Behind a robot's laser scanner a wall must hide the inside without cutting off the view to the sides. Positions are from the robot's centre: x forward, y left.

- The scanner turns about (256, 0). Its body is 60 mm square and must stay free of the wall.
- Free view wanted: at least 220°.
- Steel sheets lie below and above the wall, 54 mm apart.
- The shell's side openings end at x = 148, where its inner faces are at y = ±238.5. The wall meets them there.
- Button cables pass behind the wall.
- The side openings join round the nose. With the deck off, the wall helps the flanks to hold up the shell above them, about 2.4 kg with its buttons. Beyond that, it bears only a hand wiping it.
- 200 robots a year, one wall in each.

From the scanner's axis, the ends of the side openings lie about 114° off straight ahead. The wall may use that angle but mustn't narrow it.

- Each wing therefore slopes at 24° from the crosswise direction. Extended, its face would pass 2 mm behind the scanner's axis, so the beam skims along it. The view is about 228°.
- Two wings meeting in the middle would run into the scanner's body, whose back is at x = 226. A flat middle section at x = 222 passes 4 mm behind it, 145 mm wide between the bends.
- The wall is a 54 mm strip of 1.5 mm DC01 steel, laser cut, with two bends of 24°. It fits between the two sheets, is welded to them, and is powder coated with the shell.
- The shell above the openings weighs 24 N. Even if all of it hung at the nose, 120 mm ahead, from the flat section alone, the sheet would see 53 MPa in bending; DC01 yields at 140 MPa or more.
- Cables behind it stay out of the scanner's sight.

The part in CadQuery (millimetres):

```python
"""Slot wall."""

import math
import cadquery as cq

FLANK_Y = 240
SKIN = 1.5
INNER_Y = FLANK_Y - SKIN
SLOT_Z0, SLOT_Z1, SLOT_X = 205, 259, 148
SLOT_ANGLE = 24
SLOT_APEX_X = 222

SLOT_APEX_Y = INNER_Y - (SLOT_APEX_X - SLOT_X) / math.tan(math.radians(SLOT_ANGLE))

slant = math.radians(SLOT_ANGLE)
tip = (SLOT_X - SKIN * math.cos(slant), INNER_Y - SKIN * math.sin(slant))
knee = (SLOT_APEX_X - SKIN, SLOT_APEX_Y - SKIN * math.tan(slant / 2))

wall = (
    cq.Workplane("XY")
    .polyline([
        (SLOT_X, -INNER_Y),
        (SLOT_APEX_X, -SLOT_APEX_Y),
        (SLOT_APEX_X, SLOT_APEX_Y),
        (SLOT_X, INNER_Y),
        tip,
        knee,
        (knee[0], -knee[1]),
        (tip[0], -tip[1]),
    ])
    .close()
    .extrude(SLOT_Z1 - SLOT_Z0)
)

# inside, then outside of the bends
wall = wall.edges("|Z").edges(">>X[-2]").fillet(SKIN)
wall = wall.edges("|Z").edges(">X").fillet(2 * SKIN)

result = wall
```
